Inside a lens iris, one ring has to swing twelve blades together by turning 78° in a 38 mm bore, resting on a step of 36 mm inside diameter. Measured from that step, the blades' 1.4 mm pins reach up 1.3 mm, evenly spaced and moving between 12.75 and 14.5 mm from the axis; two opposite M1.6 screws with 90° cone seats, 2.2 mm across, enter radially at 2.2 mm, in line with two of the pins; and a fixed ring lies at 4.9 mm, with a spring washer 1.1 mm high (34.9 to 37.7 mm across) pressing with 4.4 N in between. Light leaves a 23 mm opening at up to about 38° to the axis, and as little of it as possible may be cut off; the ring runs dry, 1,000 a year.

It is a bearing, a cam plate and a nut at once, so it is turned from free-cutting brass tube, which machines cleanly and takes small threads. The slots are milled from the blade side, and the rim is tapped in a jig that locates on them. It is then tumbled and blackened.

The outside is 37.92 mm, for 0.08 mm of running play. The height of 3.8 mm leaves the washer its 1.1 mm.

Twelve radial slots, 1.5 mm wide, open into the 23.4 mm window. Their round ends are centred at 14.9 mm, beyond the pins' outermost place, so a pin never stops the ring.

Above a floor of 1.3 mm the inside opens to 31.8 mm. A straight 23.4 mm bore would cut off much more oblique light. The rim that remains is 3.06 mm thick, enough for the screws' thread behind their cone seats.

The part in FreeCAD (millimetres):

```python
"""Drive ring."""

import math

import FreeCAD as App
import Part
from FreeCAD import Vector

RUN = 0.08  # play of the running fit, taken off this ring, which runs dry
EDGE = 0.15  # broken edges
BLADES, OPEN_D = 12, 23
BLADE_W = 6
PIN_R = (OPEN_D + BLADE_W) / 2
PIN_HOLE = 1.5
WINDOW_D = 23.4  # through the floor, for the light
DRIVE_BORE, DRIVE_H, DRIVE_FLOOR, CUP_D = 38, 3.8, 1.3, 31.8
DRIVE_D = DRIVE_BORE - RUN
DRIVE_SLOT_R = PIN_R + 0.4  # centre of a slot's round end
DRIVE_SCREW_Z = 2.2
SCREWS = 2  # the second lies opposite, so that the ring can't cock
SCREW_D = 2.2
SCREW_THREAD = 1.6
SIDES = [360 * k / SCREWS for k in range(SCREWS)]


def land(d, z0, z1, start=0, end=0):
    """(diameter, z) points of a turned cylinder with a chamfer at either end; a bore's chamfers are negative."""
    return [(d - 2 * start, z0)] * bool(start) + [(d, z0 + abs(start)), (d, z1 - abs(end))] + [(d - 2 * end, z1)] * bool(end)


def section(outside, inside):
    """Half section of a turned piece between its two outlines."""
    points = [Vector(d / 2, 0, z) for d, z in outside + inside[::-1]]
    return Part.Face(Part.makePolygon(points + points[:1]))


DRIVE_OUTSIDE = land(DRIVE_D, 0, DRIVE_H, EDGE, EDGE)
DRIVE_INSIDE = land(WINDOW_D, 0, DRIVE_FLOOR) + land(CUP_D, DRIVE_FLOOR, DRIVE_H, 0, -EDGE)

ring = section(DRIVE_OUTSIDE, DRIVE_INSIDE).revolve(Vector(0, 0, 0), Vector(0, 0, 1), 360)

# each slot is open towards the window
r = PIN_HOLE / 2
p1 = Vector(DRIVE_SLOT_R, r, 0)
p2 = Vector(OPEN_D / 2, r, 0)
p3 = Vector(OPEN_D / 2, -r, 0)
p4 = Vector(DRIVE_SLOT_R, -r, 0)
round_end = Part.Arc(p4, Vector(DRIVE_SLOT_R + r, 0, 0), p1).toShape()
outline = Part.Wire(Part.makePolygon([p1, p2, p3, p4]).Edges + [round_end])
slot = Part.Face(outline).extrude(Vector(0, 0, DRIVE_FLOOR))
slots = [slot.rotated(Vector(0, 0, 0), Vector(0, 0, 1), 360 * k / BLADES) for k in range(BLADES)]
ring = ring.cut(slots)

for side in SIDES:
    c, s = math.cos(math.radians(side)), math.sin(math.radians(side))
    seat = Vector(DRIVE_D / 2 * c, DRIVE_D / 2 * s, DRIVE_SCREW_Z)
    inward = Vector(-c, -s, 0)
    hole = Part.makeCylinder(SCREW_THREAD / 2, DRIVE_D / 2 - PIN_R, seat, inward)
    countersink = Part.makeCone(SCREW_D / 2, 0, SCREW_D / 2, seat, inward)  # 90 degrees
    ring = ring.cut(hole.fuse(countersink))

result = ring.removeSplitter()
Part.show(result)
```
